- Links the tool flange of a small robot arm to the wrist motor, and runs in the wrist's bearing.
- Datum: tool face z 0, up positive; everything lies on one vertical axis.
- Tool flange: back face at z 16.3, with a central recess of Ø6.2 and four more on a 16 mm circle, midway between the screws: the backs of its five toy-brick pin holes. Four M2 screws come up through it on a 12 mm circle.
- Ball bearing 17 × 23 × 4, from z 17.5 to 21.5. Its inner ring is 18.9 mm outside, and the outer ring starts just beyond.
- Motor horn: Ø16, face at z 26.5, with four M2 threads on the same 12 mm circle.
- Above the bearing the way up is a hole of Ø20.6.
- Load: 2.5 N of payload, and the motor's stall torque of 0.9 N m.
- Needed: 300 a year, for indoor use.

The hub has to join two faces 10.2 mm apart and centre both the flange and the bearing, so it is a turned piece. Aluminium 6061-T6 is light at the arm's far end and holds the bearing fit.

The body is 17.01 mm, a light press in the inner ring, so the hub has no play in the ring. A 0.5 mm lead starts the ring. Below it a neck of 18.8 mm, 1.2 mm thick, backs the inner ring and stays clear of the outer one. A 6.15 mm pilot, 1.5 mm long, centres the flange in its recess.

Four 2.4 mm holes, drilled in a jig, let the M2 screws pass right through and clamp flange and hub to the horn together. At stall each screw sees 0.9 / (4 × 0.006) = 38 N. The holes leave 1.3 mm of wall under the bearing seat.

The part in FreeCAD (millimetres):

```python
"""Flange hub. A piece of its own, so that the flange's pin holes can be recessed from the back."""

import FreeCAD as App
import Part
from FreeCAD import Vector
from math import cos, radians, sin

TOOL_Z = -29.5
SLIP = 0.05
M2 = (2.4, 4.2, 3, 3)
BRICK_COLLAR_D = 6.2
SMALL_HORN_H = 3
SMALL_PCD = 12
B6703 = (17, 23, 4)
RING_TIGHT = 0.01
TOOL_BEARING_Z = -12
FLANGE_L = 16.3
FLANGE_EDGE = 0.5
FLANGE_NECK_D = 18.8
FLANGE_PILOT_L = 1.5
FLANGE_RACE = TOOL_BEARING_Z - TOOL_Z  # heights from the tool face
FLANGE_H = -SMALL_HORN_H - TOOL_Z


def polar(r, angle):
    return r * cos(radians(angle)), r * sin(radians(angle))


def circle_of(d, count=4, first=45):
    return [polar(d / 2, first + k * 360 / count) for k in range(count)]


FLANGE_HOLES = circle_of(SMALL_PCD)


def boss(d, root, tip, lead=0):
    """A round boss on the Z axis, with its tip chamfered by the lead."""
    way = 1 if tip > root else -1
    axis = Vector(0, 0, way)
    h = abs(tip - root)
    body = Part.makeCylinder(d / 2, h - lead, Vector(0, 0, root), axis)
    if lead:
        end = Part.makeCone(d / 2, d / 2 - lead, lead, Vector(0, 0, tip - way * lead), axis)
        body = body.fuse(end)
    return body


pilot = boss(BRICK_COLLAR_D - SLIP, FLANGE_L, FLANGE_L - FLANGE_PILOT_L, lead=0.3)
neck = boss(FLANGE_NECK_D, FLANGE_L, FLANGE_RACE)
seat = boss(B6703[0] + RING_TIGHT, FLANGE_RACE, FLANGE_H, lead=FLANGE_EDGE)  # pressed into the 6703 bearing
hub = neck.fuse(pilot).fuse(seat).removeSplitter()

for x, y in FLANGE_HOLES:
    hub = hub.cut(Part.makeCylinder(M2[0] / 2, FLANGE_H - FLANGE_L, Vector(x, y, FLANGE_L)))

result = hub
Part.show(result)
```
